- The spring of one suspension arm: it twists between a fixed lever and the arm's hub.
- Distances run outward from the lever's inner face, on the common axis.
- Both bores are splined alike: 33 teeth, module 0.5, pressure angle 25°, for a bar 17.5 mm outside. The lever's lies from 0 to 12 mm, the hub's from 202 to 220 mm.
- The bar goes in from outside, through the hub, and must be held endwise.
- Free room ends at the vehicle's middle, 18 mm inboard of the lever, and at a moving plate 226 mm outboard.
- Rate: about 11 N m a degree. It stands wound by 5° and goes to 15° at full bump, always the same way.
- Many thousand cycles, damp and dirt. 480 a year.

The neighbours fix the length, so the neck's diameter sets the rate. With about 185 mm working, 11 mm gives 80,000 × 1,437 / 185 = 621 N m per radian, or 10.8 N m a degree. At 15° the skin bears about 620 MPa of shear. Mild steel would stay twisted; 42CrMo4, hardened and tempered to 46 HRC, does not.

The inner end must pass through the hub's spline, so both ends have the same head, 17.5 mm outside and 16 mm long. Tooth roots at 15.25 mm are 1.4 times the neck, which keeps the notches out of the highest stress. Cones 8 mm long lead from neck to heads. If they met the neck in sharp corners, just where the shear is highest, cracks would start there. So a radius of 15 mm, ground and peened with the neck, leads into each cone. It ends at 13.2 mm across, clear of the tooth roots.

Outside each spline, where no torque passes, a 12 mm groove takes an E-clip.

The bar is turned, splined, hardened and ground along the neck. Shot-peening and a preset of 22° in the working direction add fatigue life. After that it has a hand, so a dab of paint marks it. Phosphate soaked with wax keeps off rust; bare phosphate would not for long.

The part in CadQuery (millimetres):

```python
"""Torsion bar, along z from the middle of its length; +z points outward, and the lever's inner face lies at z = -110."""

import math
import cadquery as cq

BAR_D = 11
BAR_L = 226
BAR_STUB = 3
BAR_END_D = 15
BAR_NECK_R = 15  # between neck and cones, where a sharp corner would start cracks
SPLINE_MODULE, SPLINE_TEETH, SPLINE_L, SPLINE_TAPER = 0.5, 33, 16, 8  # involute spline, its root 1.4 times the neck
SPLINE_ANGLE = 25
E_CLIPS = {8: (16, 1), 9: (18.5, 1.1), 12: (23, 1.3)}  # DIN 6799, by groove: outside, thickness


def polar(length, degrees):
    return (length * math.cos(math.radians(degrees)), length * math.sin(math.radians(degrees)))


def flank(module, teeth, thinner, pressure):
    """Three points (radius, degrees from the tooth's middle) of an involute flank, from the root up."""
    pitch, alpha = module * teeth / 2, math.radians(pressure)
    base = pitch * math.cos(alpha)
    involute = lambda r: math.tan(math.acos(base / r)) - math.acos(base / r)
    low, tip = max(base, pitch - 1.25 * module), pitch + module
    return [(r, math.degrees((math.pi * module / 2 - thinner) / (2 * pitch) + involute(pitch) - involute(r))) for r in (low, (low + tip) / 2, tip)]


def tooth_gaps(module, teeth, pressure, thinner, length):
    """What a hob cuts out of a blank; a tooth points along +x."""
    (root, foot), (middle, half), (tip, land) = flank(module, teeth, thinner, pressure)
    clear = tip + module
    gaps = cq.Workplane("XY").circle(clear + 1).moveTo(*polar(root, foot - 360 / teeth))
    for k in range(teeth):
        a = 360 * k / teeth
        gaps = (
            gaps.lineTo(*polar(root, a - foot))
            .threePointArc(polar(middle, a - half), polar(tip, a - land))
            .lineTo(*polar(clear, a))
            .lineTo(*polar(tip, a + land))
            .threePointArc(polar(middle, a + half), polar(root, a + foot))
        )
    return gaps.close().extrude(length)


SPLINE_D = SPLINE_MODULE * (SPLINE_TEETH + 2)
BAR_NECK, SPLINE_PLAY = BAR_L / 2 - BAR_STUB - SPLINE_L - SPLINE_TAPER, 0.06
LEAD = 0.5

face = BAR_L / 2 - BAR_STUB
groove = face + E_CLIPS[12][1] + 0.05
end = [
    (BAR_D / 2, BAR_NECK),
    (SPLINE_D / 2, face - SPLINE_L),
    (SPLINE_D / 2, face),
    (12 / 2, face),
    (12 / 2, groove),
    (BAR_END_D / 2, groove),
    (BAR_END_D / 2, BAR_L / 2 - LEAD),
    (BAR_END_D / 2 - LEAD, BAR_L / 2),
    (0, BAR_L / 2),
]
bar = (
    cq.Workplane("XZ")
    .polyline([(r, -z) for r, z in reversed(end)] + end)
    .close()
    .revolve(360, (0, 0, 0), (0, 1, 0))
    .edges("%CIRCLE")
    .edges(cq.selectors.RadiusNthSelector(0))  # the neck's two ends
    .fillet(BAR_NECK_R)
)
gaps = tooth_gaps(SPLINE_MODULE, SPLINE_TEETH, SPLINE_ANGLE, SPLINE_PLAY, face - BAR_NECK)
for z in (-face, BAR_NECK):
    bar = bar.cut(gaps.translate((0, 0, z)))

result = bar
```
